A drone's arm folds sideways, and this part is the moving half of its joint. x runs outward along the arm from the pivot's plane, y toward the pivot.

- **Pivot:** vertical M5 bolt at (0, 30), between ears 41.4 mm apart.
- **Other half:** a half shell on the -y side, up to x = 42.5. Together you form a cone, 43.4 mm at x = 9 and 40.4 at x = 41. Meeting at y = 0 is the open stop.
- **Lock sleeve:** M40 x 3 inside, threaded from x = 54 to 66 when locked. It must go 6.5 mm further in, and 33 mm out to free the joint.
- **Outer tube:** 30 mm, starting at x = 47, with an M3 thread in each side at x = 102.
- **Leads:** two of 4.2 mm and one of 2 mm pass through the middle.

The rotor lifts with 118 N at x = 373.5. Grit, chemicals and washing are normal. 24,000 a year.

Shell, pivot knuckle and threaded barrel make one moulding in glass-filled nylon, so the load crosses no extra joint.

The half shell has to carry the arm. At its root, x = 43.5, the moment is 118 x 0.330 = 39 N m. The shell is thickest there, with a 31 mm bore under 40 mm, which gives 2,000 mm3 and 19 MPa even if it carried everything alone. A 6 mm radius blends it into the barrel.

The thread runs from x = 51 to 96. Before it a groove, 36.2 mm across, lets the sleeve go its extra 6.5 mm. Outward, the heads of the two tube screws at x = 102 stop the sleeve once it is clear of the shells.

The barrel holds 63 mm of the tube. Its seat is bored to 30.15 mm, and thread and groove are turned in the same chucking, so that sleeve and tube share an axis. The pivot hole is cored, then reamed to 5.1 mm.

The part in build123d (millimetres):

```python
"""Outer hinge."""

import math
from build123d import *

PIN_OFFSET = 30
DRAFT = 0.6
M3_CLEAR = 3.4
TUBE_FIT = 0.1
RIB = 1.1
OUTER_D = 30
SOCKET = 41.4
PIN_D = 5
SHELL_ROOT, SHELL_TIP, SHELL_END, SHELL_GROOVES = 43.4, 40.4, 43, (13, 20, 27)
CONE_FROM = 9
CONE_END = SHELL_END - 2
SHELL_BORES, SHELL_FILLET = (31, 36), 6       # each half shell is thickest at its root, and is blended into it
LOCK_THREAD = 40
BARREL_END, BARREL_SCREW, BARREL_NOSE, THREAD_FROM, THREAD_END = 110, 102, 35, 51, 96
RELIEF_FROM, RELIEF_D, RELIEF_R = 46.5, 36.2, 1.5   # the thread ends in a groove, into which the sleeve's thread can run on
OUTER_TUBE_FROM = 47
ALONG = Rot(0, 90, 0)


def tan(angle):
    return math.tan(math.radians(angle))


def peg(d, start, end, draft=0):
    """A round boss or pin of diameter d at start, which narrows by the draft toward its end."""
    way = Vector(end) - Vector(start)
    plane = Plane(start, z_dir=way)
    return Solid.make_cone(d / 2, d / 2 - way.length * tan(draft), way.length, plane) if draft else Solid.make_cylinder(d / 2, way.length, plane)


def rib(a, b, tip, root, thickness=RIB, draft=DRAFT):
    """A rib from a to b in plan, which thickens from its tip to its root."""
    way = Vector(*b) - Vector(*a)
    side, thin, thick = Vector(0, 0, 1).cross(way).normalized(), thickness / 2, thickness / 2 + abs(tip - root) * tan(draft)
    section = [Vector(*a, z) + side * w for w, z in ((-thin, tip), (thin, tip), (thick, root), (-thick, root))]
    return Solid.extrude(Face(Wire.make_polygon(section)), way)


def undersize(d, mouth, floor):
    """The core of a round seat that is bored to d afterwards."""
    return peg(d - 0.2, mouth, floor, DRAFT)


def turned(profile):
    """A profile of (r, z) revolved about z."""
    with BuildPart() as part:
        with BuildSketch(Plane.XZ):
            with BuildLine():
                Polyline(*profile, close=True)
            make_face()
        revolve(axis=Axis.Z)
    return part.part


QUARTERS = [Rot(a, 0, 0) for a in range(0, 360, 90)]


def shell_ends(side):
    """x of the root and of the tip of the outer (side 1) or the inner (side -1) half shell."""
    return (SHELL_END + 0.5, 0.4) if side > 0 else (0, SHELL_END - 0.5)


def cone_d(x):
    """The diameter of the two half shells together."""
    return SHELL_ROOT + (SHELL_TIP - SHELL_ROOT) * (x - CONE_FROM) / (CONE_END - CONE_FROM)


def shell_hollow(side):
    """The inside of a half shell, which runs straight out on its open side."""
    with BuildPart() as hollow:
        for x, d in zip(shell_ends(side), SHELL_BORES):
            with BuildSketch(Plane.YZ.offset(x)):
                with Locations((-side * SOCKET / 2, 0)):
                    SlotCenterToCenter(SOCKET, d)
        loft(ruled=True)
    return hollow.part


def half_shell(side):
    """One half of the cone that the lock sleeve is screwed over. Its edges sweep into its root, and its tip is rounded to clear those of the other half."""
    (root, tip), r = shell_ends(side), SHELL_FILLET
    with BuildPart() as shell:
        with BuildSketch():
            with BuildLine():
                Polyline(*((x, side * d / 2) for x, d in [(-1, 0), (SHELL_END + 1, 0), (SHELL_END + 1, LOCK_THREAD), (CONE_END, SHELL_TIP), (CONE_FROM, SHELL_ROOT), (-1, SOCKET - 0.6)]), close=True)
            make_face()
            if side < 0:
                with Locations(*((x, -cone_d(x) / 2 - 0.6) for x in SHELL_GROOVES)):
                    RegularPolygon(2, 4, mode=Mode.SUBTRACT)
        revolve(axis=Axis.X)
        with BuildSketch() as plan:
            with BuildLine():
                Polyline((tip, 0), (root, 0), (root, -side * SOCKET), (root + side * 2, -side * SOCKET), (root + side * 2, side * SOCKET), (tip, side * SOCKET), close=True)
            make_face()
            fillet(plan.vertices().filter_by_position(Axis.Y, 0, 0), r)
        extrude(amount=SOCKET, both=True, mode=Mode.INTERSECT)
        add(shell_hollow(side), mode=Mode.SUBTRACT)
    return shell.part


BARREL_BORE, KNUCKLE_HALF = OUTER_D + 1.5 * TUBE_FIT, SOCKET / 2 - 0.2


def barrel_core():
    """The core of the tube's seat, which is bored afterwards, and of the way for the leads."""
    return undersize(BARREL_BORE, (BARREL_END, 0, 0), (OUTER_TUBE_FROM, 0, 0)) + peg(27, (SHELL_END + 0.5, 0, 0), (OUTER_TUBE_FROM + 1, 0, 0))


def outer_hinge_moulding():
    r = LOCK_THREAD / 2
    with BuildPart() as hinge:
        add([half_shell(1), ALONG * turned([(0, SHELL_END + 0.5), (r, SHELL_END + 0.5), (r, THREAD_END),
                                            (BARREL_NOSE / 2, THREAD_END + 2.5), (BARREL_NOSE / 2, BARREL_END - 0.5), (BARREL_NOSE / 2 - 0.5, BARREL_END), (0, BARREL_END)])])
        for tip in (KNUCKLE_HALF, -KNUCKLE_HALF):
            add([peg(13, (0, PIN_OFFSET, 0), (0, PIN_OFFSET, tip), DRAFT), rib((3.4, 5), (3.4, PIN_OFFSET - 3), tip, 0, 5)])
        add([shell_hollow(1), barrel_core(), *(peg(4.3, (0, PIN_OFFSET, 0), (0, PIN_OFFSET, z), -DRAFT) for z in (KNUCKLE_HALF, -KNUCKLE_HALF))],
            mode=Mode.SUBTRACT)
        with Locations(Pos(BARREL_SCREW, 0, 0) * QUARTERS[1]):
            Hole(M3_CLEAR / 2)
    return hinge.part


with BuildPart() as hinge:
    add(outer_hinge_moulding())
    with BuildSketch():   # the thread's relief
        with Locations((RELIEF_FROM, RELIEF_D / 2)):
            RectangleRounded(THREAD_FROM - RELIEF_FROM, LOCK_THREAD - RELIEF_D, RELIEF_R, align=Align.MIN)
    revolve(axis=Axis.X, mode=Mode.SUBTRACT)
    add([peg(BARREL_BORE, (OUTER_TUBE_FROM, 0, 0), (BARREL_END, 0, 0)), peg(BARREL_BORE + 1, (BARREL_END, 0, 0), (BARREL_END - 1, 0, 0), 45)], mode=Mode.SUBTRACT)
    with Locations((0, PIN_OFFSET)):
        Hole((PIN_D + 0.1) / 2)   # reamed

result = hinge.part
```
